Close the neutral end of a surge protector's spark-gap casing with a cap that carries the nozzle electrode, leads a 50 kA surge to the neutral contact and gives the arc's gas 1.5 cm³ to cool in, at an estimated peak of 25 MPa. Measured inward from the casing's open end, its M22 x 1 thread, countersunk to 22.4 mm at the mouth, runs 6.5 mm deep with a clear 22.3 mm bore behind it down to 8.5 mm, a 1 mm vent pierces its wall at 1.4 mm, and the nozzle must show its front face at 7.7 mm; the nozzle is a ring 18.5 mm across and 3 mm thick in all, of which the front 0.6 mm is a 17 mm boss. A 1.5 mm thick contact with a 22.2 mm hole is clamped on the casing's end at about 40 Nm, the room outside is 27.4 mm across and 4.8 mm long, no glowing gas may escape, and we need 30,000 a year.

The cap is a pressure vessel, a conductor and a gas cooler at once, so it is turned from C45 bar, drilled and nickel-plated.

- **Room:** 17 mm bore by 6.7 mm deep gives 1.5 cm³.
- **Walls:** the thinnest round this room, 1.8 mm at the thread relief, sees 25 x 8.5 / 1.8 = 118 MPa. The 2.6 mm end, as a clamped disc, sees 0.75 x 25 x (8.5 / 2.6)² = 200 MPa.
- **Gas path:** a 1 mm hole opens into the thread 4 mm inside the casing. Gas must creep along the thread to the 2 mm wide relief, which leads it round to the vent at whatever angle the cap stops.
- **Nozzle:** an 18.6 mm pocket, 2.4 mm deep, leaves a narrow gap for braze. Arc pressure pushes the ring onto the pocket's shelf.
- **Contact:** a 22 mm shoulder centres it under the 27 mm flange.
- **Tightening:** four pin holes at 11.2 mm radius take 40,000 / (4 x 11.2) = 890 N each.

CAD program (OpenSCAD, mm):

```openscad
// Casing cap. The casing's open end lies at z = 15 (STEM_END), and z points out of the casing.

$fn = 96;

BLADE_X = 15.75;
BLADE_T = 1.5;
LINER_L = 10.9;
LINER_PLAY = 0.5;
TIP_T = 2.5;
STEM_HEAD_T = 2;
NOZZLE_D = 18.5;
NOZZLE_T = 3;
BOSS_H = 0.6;
FILM_T = 0.1;
TRIGGER_T = 0.5;
CASING_D = 27;
CASING_FLOOR = 2.5;
INSULATOR_T = 1.5;
CAP_THREAD = 22;
CAP_NECK_D = 20.6;
RELIEF_W = 2;
EDGE = 0.5;
COOLER_D = 17;
COOLER_END = 17;
CAP_END = 19.6;
BLEED_D = 1;
BLEED_IN = 11;
SPANNER_D = 2.5;
SPANNER_R = 11.2;
SPANNER_DEPTH = 2;
SPANNER_HOLES = 4;
STEM_END = BLADE_X - BLADE_T / 2;
CASING_END = 1.8 - STEM_END;
BORE_END = CASING_END + CASING_FLOOR;
CUP_FLOOR = BORE_END + INSULATOR_T;
TIP_AT = CUP_FLOOR + STEM_HEAD_T;
TRIGGER_AT = TIP_AT + TIP_T + LINER_PLAY + LINER_L;
FILM_AT = TRIGGER_AT + TRIGGER_T;
NOZZLE_AT = FILM_AT + FILM_T;
CAP_RIM = NOZZLE_AT + BOSS_H;

NOZZLE_SEAT = NOZZLE_D + 0.1;

r = CAP_THREAD / 2;
rim = CASING_D / 2;
flange = STEM_END + BLADE_T;
neck = STEM_END - RELIEF_W;
seat = NOZZLE_AT + NOZZLE_T;
eps = 0.01;

module body() {
    rotate_extrude()
        polygon([
            [NOZZLE_SEAT / 2, CAP_RIM],
            [r - 0.7, CAP_RIM],
            [r, CAP_RIM + 0.7],
            [r, neck],
            [CAP_NECK_D / 2, neck],
            [CAP_NECK_D / 2, STEM_END],
            [r, STEM_END],
            [r, flange],
            [rim, flange],
            [rim, CAP_END - EDGE],
            [rim - EDGE, CAP_END],
            [0, CAP_END],
            [0, COOLER_END],
            [COOLER_D / 2, COOLER_END],
            [COOLER_D / 2, seat],
            [NOZZLE_SEAT / 2, seat]
        ]);
}

module spanner_holes() {
    for (i = [0 : SPANNER_HOLES - 1])
        rotate([0, 0, i * 360 / SPANNER_HOLES])
            translate([SPANNER_R, 0, CAP_END - SPANNER_DEPTH])
                cylinder(d = SPANNER_D, h = SPANNER_DEPTH + eps);
}

module bleed() {
    translate([0, 0, BLEED_IN])
        rotate([-90, 0, 0])
            cylinder(d = BLEED_D, h = rim);
}

difference() {
    body();
    spanner_holes();
    bleed();
}
```
